- Holds an oven door shut against its seal by catching a latch pin.
- Datum: the axis of a horizontal M8 shank where it leaves the cabinet's front face. The shank is 25 mm long and ends 15.5 mm in front of the face. It carries the keeper and is screwed in or out up to 2.5 mm for adjustment.
- The pin is 4 mm thick and lies across, 31 mm in front of the face and 8 mm below the axis when latched. Two arms hold it, 8.2 mm apart.
- To open, the pin swings down 8.9 mm. On shutting, it arrives at its latched height and must be pushed down by the keeper, then spring up behind it.
- The seal must be pressed beyond its final squeeze while latching.
- Room: a door slot 11 mm wide and 38 mm high; 47 mm in front of the face.
- Load: 250 N outward on the pin. Sliding contact at every closing, no regular greasing.
- 1,000 a year.

A flat hook fits between the arms and can be cut in one pass, so I laser-cut it from 2.5 mm 16MnCr5. Once it is welded to the shank, the hook is case-hardened against the pin's rubbing, and the whole is zinc-plated.

The notch opens downward and is 13 mm wide. The 4 mm pin rests on the front tooth and has 9 mm free behind it for the extra push while latching. The tooth ends 4 mm below the pin's centre, so a 6 mm drop clears it; 8.9 mm is available. A sloped nose pushes the arriving pin down.

The weakest place is the 6 mm bridge over the notch, 17 mm above the pin. There 250 × 17 / 15 mm³ plus 17 MPa of direct pull gives 300 MPa, moderate for this steel.

The heel is forked and takes 8.5 mm of the shank, which gives the weld long seams on both faces and keeps the pull in line with the plate.

The model, in CadQuery:

```python
"""Keeper. A flat hook, forked at its heel for the threaded shank."""

import cadquery as cq

KEEPER_T = 2.5
KEEPER_L = 41
KEEPER_H = 24
KEEPER_TOOTH = 8
KEEPER_NOTCH = 13
SHANK_D, SHANK_L, SHANK_Y, KEEPER_HEEL = 8, 25, -15.5, -7  # the keeper screws in or out by two turns

low, tooth = -KEEPER_H / 2, KEEPER_TOOTH - KEEPER_L

notch = (
    cq.Workplane("YZ")
    .center(tooth + KEEPER_NOTCH / 2, low)
    .slot2D(36, KEEPER_NOTCH, 90)
    .extrude(KEEPER_T, both=True)
)
fork = (
    cq.Workplane("YZ")
    .center(SHANK_Y + SHANK_L / 2, 0)
    .rect(SHANK_L, SHANK_D + 0.1)
    .extrude(KEEPER_T, both=True)
)

keeper = (
    cq.Workplane("YZ")
    .polyline([(-KEEPER_L, low + 8), (tooth - 1, low), (KEEPER_HEEL, low), (KEEPER_HEEL, -low), (-KEEPER_L, -low)])
    .close()
    .extrude(KEEPER_T / 2, both=True)
    .edges("|X and >Z")
    .fillet(3)
    .cut(notch)
    .cut(fork)
)

result = keeper
```
